Four square posts, 40 x 40 mm with 2 mm walls, form a tower on a deep-sea rover, and rails join their feet on all four sides. The clear distance between posts is 330 mm. A plastic base plate lies on top of the rails and weighs about 6 kg with all that stands on it, so at 3 g in the crane it presses with 180 N. On two of the sides M8 bolts hold it down, 120 mm either side of the rail's middle, passing vertically right through. They are only lightly tightened, because the plate has to slide as it shrinks in the deep. One rail should serve every side; eight are needed a year, for 610 bar in seawater.

The load is trifling, so fit decides the section. I take the posts' own 40 x 40 x 2 mm titanium tube. The faces then come flush, the plate lies flat, and all the welds join equal walls. The rail is sawn square at 330 mm.

Three 9 mm holes go through from top to bottom, one in the middle and one 120 mm to each side. The outer two take the bolts. As these are only nipped up, the tube needs no sleeves against crushing.

The posts close both ends of the rail, which would leave a sealed box at 610 bar. The middle hole never has a bolt in it, so it floods and drains the rail on every side of the tower, and one drilling pattern does for all eight.

The part in build123d (millimetres):

```python
"""Tower rail, drawn on end: its length runs along z, with the middle at z = 0, and its top faces +y."""

from typing import NamedTuple
from build123d import *

UP = (0, 0, 1)
LEFT = (0, -1, 0)
ON_BASE = (Align.CENTER, Align.CENTER, Align.MIN)
CLEAR = {3: 3.4, 4: 4.5, 5: 5.5, 6: 6.6, 8: 9, 10: 11, 12: 13.5}


class Drill(NamedTuple):
    """Holes of one size and direction. With a pitch they are tapped to depth, and drilled on by run_out."""

    spots: list
    along: tuple
    d: float
    depth: float
    pitch: float = 0
    run_out: float = 0
    seat: tuple = ()  # counterbore: diameter, depth
    sink: float = 0  # countersink of 90 degrees: diameter


EDGE_BREAK = 0.4  # cut edges that a hand, sling or cable meets: large plates and open tube ends are chamfered, small pieces tumbled
TOWER_W = 410
BOX_W = 40
BOX_WALL = 2
BOX_R = 5
BASE_BOLT_Y = 120
TOWER_RAIL_HOLES = Drill([(0, BOX_W / 2, k * BASE_BOLT_Y) for k in (-1, 0, 1)], LEFT, CLEAR[8], BOX_W)  # those without a bolt flood the rail


def drill(*sets):
    for holes in sets:
        with Locations(*[Plane(spot, z_dir=holes.along) for spot in holes.spots]):
            Cylinder(holes.d / 2, holes.depth, align=ON_BASE, mode=Mode.SUBTRACT)
            if holes.run_out:
                Cylinder(core_of(holes) / 2, holes.depth + holes.run_out, align=ON_BASE, mode=Mode.SUBTRACT)
            if holes.seat:
                Cylinder(holes.seat[0] / 2, holes.seat[1], align=ON_BASE, mode=Mode.SUBTRACT)
            if holes.sink:
                Cone(holes.sink / 2, 0, holes.sink / 2, align=ON_BASE, mode=Mode.SUBTRACT)


def core_of(holes):
    """The tap drill of a thread."""
    return round((holes.d - holes.pitch) * 20) / 20


def break_edges(piece):
    """Chamfers all the edges of its top and bottom faces."""
    chamfer(piece.faces().filter_by(Axis.Z).edges(), EDGE_BREAK)


def box_outline():
    with BuildSketch() as flat:
        RectangleRounded(BOX_W, BOX_W, BOX_R)
        RectangleRounded(BOX_W - 2 * BOX_WALL, BOX_W - 2 * BOX_WALL, BOX_R - BOX_WALL, mode=Mode.SUBTRACT)
    return flat.sketch


def box_tube(length, middle, *holes, broken=False):
    with BuildPart() as piece:
        extrude(Plane.XY.offset(-length / 2 * middle) * box_outline(), length, dir=UP)
        if broken:
            break_edges(piece)
        drill(*holes)
    return piece.part


result = box_tube(TOWER_W - 2 * BOX_W, True, TOWER_RAIL_HOLES)
```
